- Outer shell of a 12 V pull solenoid; it holds the coil and carries the magnet's flux from front to back.
- Front: a steel nose of 23.85 mm passes through the bottom from inside. Its collar, 31 mm across and 3 mm thick, lies against the bottom's inner face for good. A steel flange, 3.2 mm thick and at least 39 mm across, lies against the outer face for good.
- Inside: a coil former with 33.5 mm cheeks. Measured from the bottom's inner face, the front of the end disc sits at 37.4 mm.
- Rear: the end disc is steel, 36.65 mm across and 3 mm thick. It goes in last and must be held for good. A notch 12.1 mm wide, open to its edge, lets the leads out.
- Flux: the plunger's section is 210 mm²; the shell should not be the bottleneck.
- Load: the plunger's landing pushes the disc rearward, an estimated 3 kN peak.
- Room: a 45 mm circle. Spray, -30 to 100 °C.
- 50,000 a year. No laser welder.

A deep-drawn cup in DC01 suits 50,000 a year and needs one wall thickness throughout. With 2 mm at 39 mm outside, the section is π × 37 × 2 = 232 mm², above the plunger's 210. At the collar's edge the bottom alone has only π × 31 × 2 = 195 mm², and π × 32 × 2 = 201 mm² where its 3.5 mm outer corner starts to curve away from the flange. The flange carries the missing 4 to 7% and passes it on over the start of that corner: the gap stays under 0.15 mm up to 34 mm across, where the can's own section reaches 210 mm². The 35 mm bore clears the cheeks by 0.75 mm all round. The bottom has a 1.5 mm inner radius, which stays clear of the 31 mm collar, and its 23.9 mm hole leaves 0.05 mm for braze.

Screws would need bosses, and welding is out, so the can closes itself. Its mouth is bored to 36.8 mm, which leaves a 0.9 mm ledge for the disc and a 1.1 mm wall that is rolled inward to 34.4 mm. With 3 kN at the very edge of that rim, the lever is 1.2 mm. The disc's notch takes about 12% of the round, and the rim's 1.5 mm outer radius leaves 1.05 mm at its root, so the bending stress is about 193 MPa. That is past the 140 MPa at which the softest DC01 may yield. Rolling hardens the bend, but a cycling test has to confirm that it holds. Zinc plating keeps off rust.

The part in CadQuery (millimetres):

```python
"""Can. The rear rim is rolled over the end disc; before that it stands straight.
z = 0 is the rolled rim's outer face; the bottom's inner face is at z = 41.5."""

from math import pi
import cadquery as cq

PILOT_D = 24
PILOT_PLAY, BRAZE_GAP = 0.15, 0.05
SPIGOT_D = PILOT_D - PILOT_PLAY
CAN_D, CAN_L, RIM_EDGE = 39, 43.5, 1.5
CAN_T, CAN_CORNER, RIM_T, RIM_D = 2, 1.5, 1.1, 34.4
CAN_BORE, CAN_SEAT = CAN_D - 2 * CAN_T, CAN_D - 2 * RIM_T
DISC_T = 3


def half_section(points):
    """Half of a round piece's section, as (radius, z)."""
    return cq.Workplane("XZ").polyline(points).close()


def rim_stock():
    """How far the straight rim stands past the rolled one."""
    lip = (CAN_SEAT**2 - RIM_D**2) / 4 * RIM_T - (1 - pi / 4) * RIM_EDGE**2 * CAN_D
    return round(lip / ((CAN_D**2 - CAN_SEAT**2) / 4), 1)


rolled = True

seat = RIM_T + DISC_T
if rolled:
    rim = [(CAN_SEAT / 2, RIM_T), (RIM_D / 2, RIM_T), (RIM_D / 2, 0), (CAN_D / 2, 0)]
else:
    rim = [(CAN_SEAT / 2, -rim_stock()), (CAN_D / 2, -rim_stock())]
hole = (SPIGOT_D + BRAZE_GAP) / 2
outer_edge = cq.selectors.RadiusNthSelector(-1)

can = (
    half_section([*rim, (CAN_D / 2, CAN_L), (hole, CAN_L), (hole, CAN_L - CAN_T), (CAN_BORE / 2, CAN_L - CAN_T),
                  (CAN_BORE / 2, seat), (CAN_SEAT / 2, seat)])
    .revolve(360, (0, 0, 0), (0, 1, 0))
    .faces(">Z").edges(outer_edge).fillet(CAN_CORNER + CAN_T)
    .faces("|Z").faces(">Z[-2]").edges(outer_edge).fillet(CAN_CORNER)
)
if rolled:
    can = can.faces("<Z").edges(outer_edge).fillet(RIM_EDGE)

result = can
```
